To find its zero angle, a robot's tool spindle carries a vane through a fixed slot sensor, at up to 1,800°/s. With the datum at the spindle's top face on its axis, the spindle ends in a hexagon 9 mm across flats and 3.8 mm high with an M5 air port; an air fitting with an 8 mm hexagon screws down on it, and a 5 × 1 mm O-ring must seal between the two; the sensor's slot is open toward the axis, between radii 12.5 and 16 mm, and runs from 1.0 mm below the datum to 1.8 mm above. The yearly need is 200.

The vane lies between spindle and air fitting, so it must locate itself, leave room for the seal and reach the sensor.

It is milled from 6061, because the jaws under it rule out a flat cut sheet. The plate is 0.8 mm thick. That puts it in the middle of the sensor's slot with 1 mm free on each side, and squeezes the 1 mm O-ring by 20 %. A 7.4 mm hole holds the ring and is still covered by the fitting's 8 mm hexagon, which clamps the vane.

Two jaws, 2 mm deep and 9.03 mm apart, straddle two flats of the spindle. They stop the vane turning and centre it across the tongue; a small shift along the tongue doesn't move the zero. The body is 12.5 mm across, clear of the sensor, and a 3 mm wide tongue reaches to radius 15.

The model, in FreeCAD:

```python
"""Head vane."""

import FreeCAD as App
import Part
from FreeCAD import Vector

PILOT_PLAY = 0.03
THIN_GROOVE = (1.25, 0.8)
SPINDLE_HEX = (9, 3.8)
HEAD_VANE_T = THIN_GROOVE[1]
HEAD_VANE_D = 12.5
HEAD_VANE_REACH = 15
HEAD_VANE_W = 3
HEAD_VANE_JAWS = (SPINDLE_HEX[0] + PILOT_PLAY, 2)  # they straddle two flats of the spindle, which clock and centre the vane
HEAD_VANE_HOLE = 7.4  # the groove of the air elbow's O-ring


def arm_edges(shape, x_min, x_max):
    """The upright edges on the arm's two sides, between two x."""
    return [
        e for e in shape.Edges
        if x_min < e.CenterOfMass.x < x_max
        and abs(e.BoundBox.ZLength - HEAD_VANE_T) < 1e-3
        and abs(abs(e.CenterOfMass.y) - HEAD_VANE_W / 2) < 1e-3
    ]


def head_vane():
    jaw_gap, jaw_h = HEAD_VANE_JAWS
    disc = Part.makeCylinder(HEAD_VANE_D / 2, HEAD_VANE_T + jaw_h, Vector(0, 0, -jaw_h))
    # the gap between the jaws, open at both ends and below
    gap = Part.makeBox(2 * HEAD_VANE_D, jaw_gap, jaw_h + 1, Vector(-HEAD_VANE_D, -jaw_gap / 2, -jaw_h - 1))
    arm = Part.makeBox(HEAD_VANE_REACH, HEAD_VANE_W, HEAD_VANE_T, Vector(0, -HEAD_VANE_W / 2, 0))
    vane = disc.cut(gap).fuse(arm).removeSplitter()
    vane = vane.makeFillet(1.6, arm_edges(vane, 0, HEAD_VANE_D))
    vane = vane.makeFillet(0.6, arm_edges(vane, HEAD_VANE_D, HEAD_VANE_REACH + 1))
    hole = Part.makeCylinder(HEAD_VANE_HOLE / 2, HEAD_VANE_T + 2, Vector(0, 0, -1))
    return vane.cut(hole)


result = head_vane()
Part.show(result)
```
